Background: a sliding shoe lifts the upper run of a robot's rubber track to tension it. The shoe hangs on two M8 eye bolts, and this part ties those bolts to the hull's side wall.

Heights are from the floor, distances outward from the wall.
- Eye bolts: upright, 36 mm out, 42 mm apart along the robot. Eye centres at 189 mm height, bolt ends at 109 mm. Each needs a 6.8 mm nut above and below the part.
- The shoe may be tipped by up to 11° to take up more slack.
- Wall: 5 mm thick, with two M6 threads midway between the bolts, at 88 and 134 mm height.
- The track pushes down with about 200 N; stones and mud fly about.
- Nothing, screw heads included, may stand out more than 65 mm.
- Yearly need: 200.

The 200 N act 36 mm from the wall, a moment of 7.2 N m. A T-shaped block answers this: a bar for the eye bolts, and a stem that reaches down the wall to the lower screw. About the stem's foot, 57 mm below the upper screw, that screw pulls with only 126 N.

I mill it from 6061. The bar is 62 mm long and 27 mm high, with its top at 148 mm. The lower nuts then end at 114 mm, so 5 mm of bolt still shows below them.

The eye bolts' holes are 9 mm. Tipped by 11°, the 42 mm between the eyes shortens by 0.8 mm, and the 1 mm of play takes that up.

The block is 55 mm deep, so long M6 screws pass right through it. Three pockets, 28 mm deep, lighten the wall side; they stop 3.5 mm short of the eye bolts' holes, and the wall closes them against mud.

The part in FreeCAD (millimetres):

```python
"""Tension block."""

from math import acos, sin, tan

import FreeCAD as App
import Part
from FreeCAD import Vector


def both(size):
    return -size, size


CLEAR = {3: 3.4, 4: 4.5, 5: 5.5, 6: 6.6, 8: 9}
HULL_X = 130
TRACK_X = 166
STUD_PITCH = 42
BLOCK_W = 55
BLOCK_TOP = 148
BLOCK_BAR = 27
BLOCK_BOLTS = (88, 134)
BLOCK_POCKET = 28
X, Z = Vector(1, 0, 0), Vector(0, 0, 1)


def rounded_path(corners):
    """Lines through corners (y, z, radius), with an arc at each corner."""
    spots, marks = [Vector(0, y, z) for y, z, r in corners], []
    for k, here in enumerate(spots):
        back = (spots[k - 1] - here).normalize()
        on = (spots[(k + 1) % len(spots)] - here).normalize()
        half, r = acos(back.dot(on)) / 2, corners[k][2]
        middle = (back + on).normalize()
        marks.append([here + back * (r / tan(half)), here + middle * (r / sin(half) - r), here + on * (r / tan(half))])
    edges = []
    for k, mark in enumerate(marks):
        edges.append(Part.Arc(*mark).toShape())
        following = marks[(k + 1) % len(marks)][0]
        edges.append(Part.LineSegment(mark[-1], following).toShape())
    return Part.Wire(edges)


def outline(*corners):
    return Part.Face(rounded_path(corners))


def oblong(ys, zs, r):
    return outline(*[(ys[i], zs[j], r) for i, j in ((0, 0), (1, 0), (1, 1), (0, 1))])


def centred(size, centre, r):
    return oblong(*[(c - s / 2, c + s / 2) for s, c in zip(size, centre)], r)


under, foot = BLOCK_TOP - BLOCK_BAR, BLOCK_BOLTS[0] - 11
half = [(11, foot, 4), (7.5, under, 6.5), (31, under, 2), (31, BLOCK_TOP, 2)]
pockets = [centred((21, 21), (y, under + BLOCK_BAR / 2), 4.5) for y in both(17.5)] + [oblong(both(5), (BLOCK_BOLTS[0] + 7, under + 1), 4.5)]

block = outline(*half, *[(-y, *rest) for y, *rest in half[::-1]]).extrude(X * BLOCK_W)
cutters = [pocket.extrude(X * BLOCK_POCKET) for pocket in pockets]  # the hull's wall closes them
cutters += [Part.makeCylinder(CLEAR[6] / 2, BLOCK_W, Vector(0, 0, z), X) for z in BLOCK_BOLTS]
cutters += [Part.makeCylinder(CLEAR[8] / 2, BLOCK_BAR, Vector(TRACK_X - HULL_X, y, under), Z) for y in both(STUD_PITCH / 2)]

result = block.cut(cutters).removeSplitter()
Part.show(result)
```
